- Three equal layers lie between a hydraulic hammer and the lid of its steel box. They keep the blows out of the arm and pass its thrust to the tool.
- Box inside, from the tool axis: 216 mm to the rear, 135 to the front, 140 to each side.
- Hammer's top: 235 × 245 mm, centred on the axis, 69 mm under the closed lid.
- Four tie bolts on it at ±80 (front to rear) and ±85 (sideways). Their nuts are 52 across flats; the bolt ends stand 50 above the hammer's top.
- Closing the lid must squeeze the elastic parts, of which another lies under the hammer, by 6 mm in all.
- Thrust: 20 kN, plus recoil at 350 to 700 blows a minute.
- Oil mist, grease and dust.
- 180 layers a year.

Three layers have to fill 69 mm plus 6 of squeeze, so each is 25 thick. I choose polyurethane slab (TPU) of 90 Shore A. It stands oil and grease, and the thrust puts only 20,000 / 44,700 = 0.45 N/mm² on the area over the hammer's top.

The outline is 350 × 279 with 10 mm corners, half a millimetre clear of the walls all round. The box itself locates the layer, and no glue or screw is needed. The tie bolts lie off the outline's centre, because the box is deeper at the rear.

Each nut is 60 mm across its corners, so its hole is 64. The same holes go through all three layers, since the bolts reach up 50 mm, into the third. That leaves 19 mm between steel and lid. The layers are routed from flat slab, which needs no mould for 180 a year.

CAD program (build123d, mm):

```python
"""Top buffer."""

from build123d import *

side_w = 140
room_x = 135
bulge_x = -216
pad_t = 25
pad_play = 1
tie_bolt_at = (80, 85)
tie_nut = (52, 40)
UP = (Align.CENTER, Align.CENTER, Align.MIN)


def axis_at(point, direction):
    return Plane(origin=point, z_dir=direction).location


def drill(at, direction, d, depth):
    with Locations(axis_at(at, direction)):
        Cylinder(d / 2, depth, align=UP, mode=Mode.SUBTRACT)


def plate(shape, thickness, holes=()):
    with BuildPart() as part:
        extrude(shape, thickness, dir=(0, 0, 1))
        for u, v, d in holes:
            drill((u, v, 0), (0, 0, 1), d, thickness)
    return part.part


tie_places = [(x * tie_bolt_at[0], y * tie_bolt_at[1]) for x in (-1, 1) for y in (-1, 1)]

with BuildSketch() as shape:
    with Locations(((room_x + bulge_x) / 2, 0)):
        RectangleRounded(room_x - bulge_x - pad_play, 2 * side_w - pad_play, 10)

result = plate(shape.sketch, pad_t, [(*at, tie_nut[0] + 12) for at in tie_places])
```
